Forty pins a year are needed to carry the two ends of a gas spring that helps to lift a robot's arm. Each pin stands out of a casting's 40 mm bore, at least 45 mm deep, whose seat face is the datum and is about 75 mm across; the spring's eye has a spherical bearing of 40 mm bore and 28 mm width, centred 22 mm in front of that face. The spring pushes across the pin with up to 34 kN while the eye swings on it, and on the bore's axis the casting has either an M16 thread behind the bore or an open back where a nut can sit.

The load stands 22 mm off the casting, so the pin must resist 34 kN x 22 mm = 750 N m as well as shear. I turn it from heat-treated 42CrMo4 and grind both ends.

The rear 44 mm is 40.04 mm in diameter, a press fit in the bore. A 74 mm collar then bears on the seat face, nearly as wide as the face allows. A 17.5 mm hole runs through the pin for an M16 screw that pulls the collar down, so that the joint doesn't rely on the press fit alone. Even without that help, the hollow 40 mm section at the seat face sees 750 N m / 6,050 mm³ = 124 MPa.

The collar is 7.9 mm thick, which puts the bearing in its place with 0.1 mm of play on each side. The journal is 39.97 mm, so the eye slides on by hand. A circlip groove lies just beyond the bearing, outside the loaded length.

The part in CadQuery (millimetres):

```python
"""Balancer pin. Its z starts at the rear end, inside the bore, and points out of the casting; the seat face lies at z = 44."""

import cadquery as cq

TIGHT = 0.04
CLEAR = {3: 3.4, 4: 4.5, 5: 5.5, 6: 6.6, 8: 9, 10: 11, 12: 13.5, 16: 17.5, 20: 22}
BALANCER_Y = -250
BALANCER_SEAT_Y = -228
BALANCER_EYE = (82, 40, 28)
PIN_SEAT = 45
PIN_COLLAR_D = 74
PIN_SCREW = (16, 120)
CIRCLIPS = {15: (14.3, 1, 1.1), 25: (23.9, 1.2, 1.3), 40: (37.5, 1.75, 1.85)}  # DIN 471 by shaft: groove, thickness, groove's width

PIN_COLLAR = PIN_SEAT - 1, PIN_SEAT - 1 + BALANCER_SEAT_Y - BALANCER_Y - BALANCER_EYE[2] / 2 - 0.1
PIN_GROOVE = PIN_COLLAR[1] + BALANCER_EYE[2] + 0.2
PIN_L = PIN_GROOVE + 6
EDGE = 1

groove, _, width = CIRCLIPS[BALANCER_EYE[1]]

pin = (
    cq.Workplane("XY")
    .circle((BALANCER_EYE[1] + TIGHT) / 2)
    .extrude(PIN_COLLAR[0])
    .faces(">Z")
    .workplane()
    .circle(PIN_COLLAR_D / 2)
    .extrude(PIN_COLLAR[1] - PIN_COLLAR[0])
    .faces(">Z")
    .workplane()
    .circle((BALANCER_EYE[1] - 0.03) / 2)
    .extrude(PIN_L - PIN_COLLAR[1])
    .faces(">Z")
    .workplane()
    .hole(CLEAR[PIN_SCREW[0]])
    .faces("<Z or >Z")
    .chamfer(EDGE)
    .edges(cq.selectors.RadiusNthSelector(-1))
    .chamfer(EDGE)
)

circlip_groove = (
    cq.Workplane("XY")
    .workplane(offset=PIN_GROOVE)
    .circle(groove)
    .circle(groove / 2)
    .extrude(width)
)

result = pin.cut(circlip_groove)
```
